- Closes the rear of a turret's gas-filled camera ball; taken off to reach the cameras.
- Datum: ball centre. The joint face is flat, 160 mm behind it.
- Opening in the ball: radius 155 mm, cut off at ±100 mm sideways. A 3 mm O-ring lies in the ball's face, 5 mm outside that edge.
- M4 threads in the ball: eight at ±111 mm sideways, 36 and 108 mm above and below; eight on a 166 mm radius, at 10° and 30° either side of top and bottom.
- Two 4 mm dowels at ±111 mm, level with the centre.
- It also holds a fill valve (M10 x 1) and a desiccant cartridge (M20 x 1.5, 24 mm hexagon).
- The outside must follow the ball: radius 240 mm, at most ±120 mm wide.
- Pressure 0.07 bar; IP66; 40 a year.

A slice of a sphere with a flat rim is cast in sand from A356, with a 4.5 mm wall in the dome and 5 to 6 mm in the flat sides. The foundry impregnates it, since a porous wall would lose the gas.

Pressure is mild: 0.07 bar on 62,000 mm² is 434 N, or 27 N a screw. Sixteen screws are there to press the O-ring evenly, with a rim 6 mm thick between them.

The dome rises steeply from the rim, so the screws sit in deep 8 mm counterbores with 4 mm of metal under each head. Ribs and bosses inside carry these wells. One dowel enters a hole and the other a slot, so that small pitch errors don't jam the cover.

Valve and cartridge lie in recesses 36 mm wide, which admit a 24 mm socket. Each seats on a flat with 10 mm of thread. The sides have 1° of draft outside and 2° inside.

CAD program (build123d, mm):

```python
"""Rear cover. The origin is the ball's centre; z points to the rear and y down, so the fill valve is the lower port."""

import math
from collections import namedtuple
from build123d import *

DRAFT = 1
EDGE = 0.5  # the flat side walls are this much thicker than the dome, before draft
BREAK = 0.3  # on the cut edges that a hand meets
BALL_R = 240
BAND_HALF = 120
BALL_WALL = 4.5
REAR_SPLIT = 160
REAR_OPEN_R = 155
REAR_OPEN_X = 100
REAR_SCREW_R = 166
REAR_SCREW_X = 111
REAR_FLANGE = 6
PORT_Z, PORT_SEAT, PORT_BOSS = 45, 229, 219  # fill valve and desiccant
FLIP = Rot(180, 0, 0)
UP, DOWN = (Align.CENTER, Align.CENTER, Align.MIN), (Align.CENTER, Align.CENTER, Align.MAX)
PITCH = {3: 0.5, 4: 0.7, 5: 0.8, 6: 1, 8: 1.25, 10: 1, 12: 1.75, 14: 1, 20: 1.5}
CLEARANCE = {3: 3.4, 4: 4.5, 5: 5.5, 6: 6.6, 8: 9}
DRILL_POINT = 140
Holes = namedtuple("Holes", "places kind d depth through sink", defaults=(False, None))
Slot = namedtuple("Slot", "place d depth through", defaults=(False,))
SLOT_PLAY, SLOT_RUN = 0.03, 2


def grid(xs, ys, z=0, frame=Location()):
    return [frame * Pos(x, y, z) for y in ys for x in xs]


def pair(pitch):
    return (-pitch / 2, pitch / 2)


def lifted(places, by):
    return [p * Pos(0, 0, by) for p in places]


def flipped(places):
    return [p * FLIP for p in places]


def through(places, screw, thickness, sink=None):
    """Clearance holes in a piece that lies on the tapped holes at places."""
    return Holes(lifted(places, thickness), "drill", CLEARANCE[screw], thickness, True, sink)


def drilled(holes):
    """Diameter and full-diameter depth of the drill that makes a set of holes."""
    if holes.kind == "tap":
        return round((holes.d - PITCH[holes.d]) * 10 + 0.01) / 10, holes.depth + 2 * PITCH[holes.d]
    return (round(holes.d - 0.2, 1), holes.depth + 1) if holes.kind == "ream" else (holes.d, holes.depth)


def make_holes(*sets):
    """Cuts sets of holes in the piece being built."""
    for holes in sets:
        d, depth = drilled(holes)
        with Locations(*holes.places):
            Cylinder(holes.d / 2, holes.depth, align=DOWN, mode=Mode.SUBTRACT)
            if holes.sink:
                Cylinder(holes.sink[0] / 2, holes.sink[1], align=DOWN, mode=Mode.SUBTRACT)
            if not holes.through:
                point = d / 2 / math.tan(math.radians(DRILL_POINT / 2))
                with Locations((0, 0, -depth)):
                    Cylinder(d / 2, depth, align=UP, mode=Mode.SUBTRACT)
                    Cone(0, d / 2, point, align=DOWN, mode=Mode.SUBTRACT)


def slot_plan(slot):
    with BuildSketch() as plan:
        SlotCenterToCenter(SLOT_RUN, slot.d + SLOT_PLAY)
    return plan.sketch


def make_slot(slot):
    extrude(slot.place * slot_plan(slot), -slot.depth, mode=Mode.SUBTRACT)


def rod(d, start, end, frames=(Location(),), mode=Mode.ADD):
    """A cylinder from start to end along the z axis of each frame."""
    with Locations(*lifted(frames, min(start, end))):
        Cylinder(d / 2, abs(end - start), align=UP, mode=mode)


REAR_SIDE_SPOTS = grid(pair(2 * REAR_SCREW_X), (-108, -36, 36, 108))
REAR_END_SPOTS = [Rot(0, 0, a + b) * Pos(REAR_SCREW_R, 0) for a in (90, 270) for b in (-30, -10, 10, 30)]
REAR_PIN_SPOTS = grid(pair(2 * REAR_SCREW_X), (0,))


def rear_opening(by=0):
    with BuildSketch() as opening:
        Circle(REAR_OPEN_R + by)
        Rectangle(2 * (REAR_OPEN_X + by), 2 * BALL_R, mode=Mode.INTERSECT)
        fillet(opening.vertices(), 12 + by)
    return opening.sketch


REAR_GRIP, REAR_BOSS_D, PORT_D, PORT_BOSS_D = 4, 13, 36, 44  # a 24 socket spanner enters the ports
REAR_COVER_HOLES = [through(lifted(spots, REAR_SPLIT), 4, rise, (8, rise - REAR_GRIP)) for spots, rise in ((REAR_SIDE_SPOTS, 52), (REAR_END_SPOTS, 18))]
REAR_PINS = flipped(lifted(REAR_PIN_SPOTS, REAR_SPLIT))
REAR_PIN_HOLE, REAR_PIN_SLOT = Holes(REAR_PINS[:1], "ream", 4.05, 7), Slot(REAR_PINS[1], 4, 7)
VALVE_TAP, DRYER_TAP = (Holes([Pos(0, s * PORT_Z, PORT_SEAT)], "tap", d, PORT_SEAT - PORT_BOSS, True) for s, d in ((1, 10), (-1, 20)))
PORTS = VALVE_TAP.places + DRYER_TAP.places
REAR_LEAN = math.tan(math.radians(DRAFT))


def rear_dome(radius, side, lean, rim):
    """A slice of the ball beyond the rim, its sides drafted; z points to the rear."""
    with BuildPart() as dome:
        Sphere(radius)
        with BuildSketch(Plane.XZ):
            low, high = side + (REAR_SPLIT - rim) * lean, side - (BALL_R + 1 - REAR_SPLIT) * lean
            Polygon((-low, rim), (low, rim), (high, BALL_R + 1), (-high, BALL_R + 1), align=None)
        extrude(amount=BALL_R + 1, both=True, mode=Mode.INTERSECT)
    return dome.part


def rear_cover_skin(rim=REAR_SPLIT):
    return rear_dome(BALL_R, BAND_HALF, REAR_LEAN, rim)


def rear_cover_room(rim=REAR_SPLIT):
    with BuildPart() as room:
        add(rear_dome(BALL_R - BALL_WALL, BAND_HALF - BALL_WALL - EDGE, 2 * REAR_LEAN, REAR_SPLIT + REAR_FLANGE))
        extrude(Pos(0, 0, rim) * rear_opening(), REAR_SPLIT + REAR_FLANGE - rim)
        with Locations(*lifted(REAR_END_SPOTS, rim)):
            Cone(REAR_BOSS_D / 2, REAR_BOSS_D / 2 + 2, BALL_R - rim, align=UP, mode=Mode.SUBTRACT)
        for spots, top in ((REAR_SIDE_SPOTS, BALL_R), (REAR_PIN_SPOTS, REAR_SPLIT + 2 * REAR_PIN_HOLE.depth)):  # ribs on the side walls
            with BuildSketch(Plane.XY.offset(rim)):
                with Locations(*[p * Pos(math.copysign(REAR_BOSS_D / 2, p.position.X), 0) for p in spots]):
                    SlotCenterToCenter(REAR_BOSS_D, REAR_BOSS_D)
            extrude(amount=top - rim, taper=-DRAFT, mode=Mode.SUBTRACT)
        with Locations(*lifted(PORTS, PORT_BOSS - PORT_SEAT)):
            Cone(PORT_BOSS_D / 2, PORT_BOSS_D / 2 + 1, BALL_R - PORT_BOSS, align=UP, mode=Mode.SUBTRACT)
    return room.part


with BuildPart() as cover:
    add(rear_cover_skin())
    chamfer(cover.faces().sort_by(Axis.Z)[0].edges(), BREAK)
    add(rear_cover_room(), mode=Mode.SUBTRACT)
    rod(PORT_D, 0, BALL_R - PORT_SEAT, PORTS, Mode.SUBTRACT)
    make_holes(*REAR_COVER_HOLES, REAR_PIN_HOLE, VALVE_TAP, DRYER_TAP)
    make_slot(REAR_PIN_SLOT)

result = cover.part
```
